Fitters reach an air tube inside a steel column through two round openings, each 80 mm across. Please design the cover that closes them. It keeps dust out and must come off with a hand tool.

The column is 168 mm in outside diameter. Measured from the opening's centre, it has M5 tapped holes 53 mm above and 53 mm below. At one opening, stiffening plates begin 75 mm above the centre. At the other, a hexagonal tube gland, 25 mm across flats, is centred 110 mm below. One cover must suit both places.

It carries no load beyond the odd knock. The air is that of a workshop, with oil mist and grit. We need 400 a year.

The cover has to follow a 168 mm column, so it is laser cut from 2 mm S235 sheet and rolled to an 84 mm inside radius. No forming tool is needed, and it takes the same paint as other mild steel.

It spans 76° of the column, about 111 mm round the inside. That laps the opening by 14 mm at each side. At 126 mm high it laps 23 mm above and below, and still ends 12 mm short of the stiffeners.

Two 5.5 mm holes, 106 mm apart, take M5 screws. They lie on the vertical centre line, 10 mm from the edges, where the rolled sheet rests on the column.

The part in FreeCAD (millimetres):

```python
"""Hand hole cover. Rolled to the column, whose axis is its z"""

import FreeCAD as App
import Part
from FreeCAD import Vector

COLUMN_D = 168
HAND_COVER_H, HAND_COVER_T, HAND_COVER_ARC, HAND_COVER_PITCH = 126, 2, 76, 106
CLEAR = {4: 4.5, 5: 5.5, 6: 6.6, 8: 9, 10: 11, 12: 13.5}
HAND_COVER_SCREWS = [s * HAND_COVER_PITCH / 2 for s in (-1, 1)]

inner = COLUMN_D / 2
outer = inner + HAND_COVER_T
top = HAND_COVER_H / 2

profile = Part.Face(Part.makePolygon([
    Vector(inner, 0, -top),
    Vector(inner, 0, top),
    Vector(outer, 0, top),
    Vector(outer, 0, -top),
    Vector(inner, 0, -top),
]))
profile.rotate(Vector(0, 0, 0), Vector(0, 0, 1), -HAND_COVER_ARC / 2)
cover = profile.revolve(Vector(0, 0, 0), Vector(0, 0, 1), HAND_COVER_ARC)

for z in HAND_COVER_SCREWS:
    cover = cover.cut(Part.makeCylinder(
        CLEAR[5] / 2, 3 * HAND_COVER_T, Vector(inner - HAND_COVER_T, 0, z), Vector(1, 0, 0)))

result = cover
Part.show(result)
```
